- What it does: steadies the shafts of six pipettes that hang from pockets above it, and turns with them.
- Datum: the sleeve's shoulder, which rests on this part's hub; heights are from there.
- Sleeve: a spigot reaches 10.5 mm down from the shoulder, 16.9 mm across, tapering 0.5° a side. Every 60° it leaves a slot for a driving rib, at least 2.2 mm wide, outside 7.2 mm radius. Two spring arms carry barbs 17.28 mm across, with 45° backs that start 9 mm down.
- Thrust washer: 13 × 20 mm, its top at −12 mm. The hub turns on it under up to 60 N.
- Pockets: centred at 50.5 mm radius, 41 mm up, in line with the slots.
- Shafts: 6 to 12 mm thick, pressing inward with less than 1 N. They should lean outward at the top by 5° to 11°.
- Removable by hand; wanted in several colours; wiped with ethanol and dilute bleach.
- Wanted: 10,000 a year.

The shafts hardly load this disc, but its hub is part of the thrust path. The hub is 12 mm long, filling the space from shoulder to washer, and both its ends bear. That rules out a gate on the hub, so the part is moulded in tinted polycarbonate from the edge of a lobe.

Six notches have roots 10 mm across and 38.5 mm from the axis. Shafts of 6 to 12 mm then lean by about 10° to 6°. The lips are rounded to 8 mm, so the notch flares and a shaft finds its way in.

The disc is a 93 mm shell with a web 2.5 mm thick, 3.1 mm in the raised centre, and a turned-down rim that stiffens it.

The spigot enters from above. The bore starts at 17 mm, and 9 mm down a step opens it to 17.5 mm for the barbs to catch. Six ribs, 2 mm wide, drive it in line with the notches.

The model, in build123d:

```python
"""Lower disc. Z points up from the top of the raised centre; the sleeve's shoulder rests on the hub at z = 1."""

from math import radians, sqrt, tan
from build123d import *

PLACES = 6
DRAFT = 0.5
LOWER_D, LOWER_CENTRE_D, LOWER_DROP, LOWER_DEPTH = 93, 53, 4, 8
NOTCH_D, NOTCH_CIRCLE, NOTCH_LIP_R = 10, 87, 8
EDGE_R = 2
SKIRT_DRAFT = 2
CENTRE_STEP, CENTRE_BEVEL = 0.6, 30
SKIRT_WALL, INNER_R = 2.2, 0.7
LOWER_WALL = 2.5
HUB_D, HUB_BORE, HUB_L, COLLAR_H = 21, 17, 12, 1
HUB_MOUTH = 17.5  # the barbs catch on the step from bore to mouth
KEY_W, KEY_H, KEY_SETBACK = 2, 1.2, 3
HUB_END, KEY_TOP, KEY_CREST = COLLAR_H - HUB_L, COLLAR_H - KEY_SETBACK, HUB_BORE / 2 - KEY_H
SEAT_L = HUB_L - KEY_SETBACK
SEAT_END_D = HUB_BORE - 2 * SEAT_L * tan(radians(DRAFT))
LEAD_IN = 0.3


def taper(length, angle=DRAFT):
    """What a drafted wall takes off a diameter."""
    return 2 * length * tan(radians(angle))


def drafted(section, z, height, angle):
    """A prism that stands at height z and narrows upward by the angle."""
    floor = Plane.XY.offset(z)
    with BuildPart() as prism:
        with BuildSketch(floor):
            add(section)
        extrude(amount=height)
        draft(prism.faces().sort_by(Axis.Z)[1:-1], floor, angle)
    return prism.part


def turned(*points):
    """A solid of revolution through (diameter, z) points."""
    with BuildPart() as body:
        with BuildSketch(Plane.XZ):
            Polygon(*[(d / 2, z) for d, z in points], align=None)
        revolve(axis=Axis.Z)
    return body.part


def cone(d, z, height, angle=DRAFT):
    """A round that stands at height z and narrows upward by the angle."""
    return turned((0, z), (d, z), (d - taper(height, angle), z + height), (0, z + height))


def lower_outline(inset):
    """Six notches that the pipette shafts lean into."""
    with BuildSketch() as outline:
        Circle(LOWER_D / 2 - inset)
        with PolarLocations(NOTCH_CIRCLE / 2, PLACES):
            Circle(NOTCH_D / 2 + inset, mode=Mode.SUBTRACT)
        fillet(outline.vertices(), NOTCH_LIP_R - inset)
    return outline.sketch


def crowned(outline, d, centre_d, drop, depth, inset, edge_r):
    """An outline with drafted sides and a rounded edge, under a spherical crown with a flat top."""
    fall = drop - CENTRE_STEP
    below = ((d**2 - centre_d**2) / 4 - fall**2) / (2 * fall)
    with BuildPart() as body:
        add(drafted(outline, -depth, depth + drop, SKIRT_DRAFT))
        with Locations((0, 0, -CENTRE_STEP - below)):
            Sphere(sqrt(below**2 + centre_d**2 / 4) - inset, rotation=(0, 90, 0), mode=Mode.INTERSECT)
        fillet(body.faces().filter_by(GeomType.SPHERE).edges(), edge_r)
        split(bisect_by=Plane.XY.offset(-CENTRE_STEP - inset), keep=Keep.BOTTOM)
    return body.part


def hub_bore():
    """From its entry at z = 0: the spigot's seat, a 45 degree step for the barbs, and the mouth."""
    mouth = HUB_MOUTH + taper(KEY_SETBACK)
    return turned((0, 0), (HUB_BORE + 2 * LEAD_IN, 0), (HUB_BORE - taper(LEAD_IN), LEAD_IN), (SEAT_END_D, SEAT_L),
                  (HUB_MOUTH, SEAT_L + (HUB_MOUTH - SEAT_END_D) / 2), (mouth, HUB_L - LEAD_IN),
                  (mouth + 2 * LEAD_IN, HUB_L), (0, HUB_L))


def hub_key(entry):
    """It widens away from the entry, as its keyway does."""
    with BuildSketch() as section:
        with Locations((KEY_CREST, 0)):
            Rectangle(2 * KEY_H, KEY_W, align=(Align.MIN, Align.CENTER))
    with BuildPart() as key:
        add(entry * drafted(section.sketch, 0, HUB_L, -DRAFT))
        split(bisect_by=Plane.XY.offset(KEY_TOP), keep=Keep.BOTTOM)
        split(bisect_by=Plane.XY.offset(HUB_END + LEAD_IN))
    return key.part


def make_disc(outline, crown, entry, wall, root_r, swell=0):
    """A shell with a turned-down rim and a keyed hub; the spigot enters the hub at the given place."""
    underside = -CENTRE_STEP - wall
    with BuildPart() as disc:
        add(crowned(outline(0), *crown, 0, EDGE_R))
        add(crowned(outline(SKIRT_WALL), *crown, wall, INNER_R), mode=Mode.SUBTRACT)
        extrude(disc.faces().filter_by(Plane.XY).sort_by(Axis.Z)[-1], CENTRE_STEP, taper=CENTRE_BEVEL)
        if swell:
            add(turned((0, underside), (crown[1] - wall, underside), (HUB_BORE, underside - swell), (0, underside - swell)))
        add(cone(HUB_D - taper(HUB_L), HUB_END, HUB_L, -DRAFT))
        fillet(disc.edges().filter_by(GeomType.CIRCLE).sort_by_distance((HUB_D / 2, 0, underside - swell))[0], root_r)
        add(entry * hub_bore(), mode=Mode.SUBTRACT)
        with PolarLocations(0, PLACES):
            add(hub_key(entry))
    return disc.part


from_above = Pos(0, 0, COLLAR_H) * Rot(180, 0, 0)

result = make_disc(lower_outline, (LOWER_D, LOWER_CENTRE_D, LOWER_DROP, LOWER_DEPTH), from_above, LOWER_WALL, INNER_R)
```
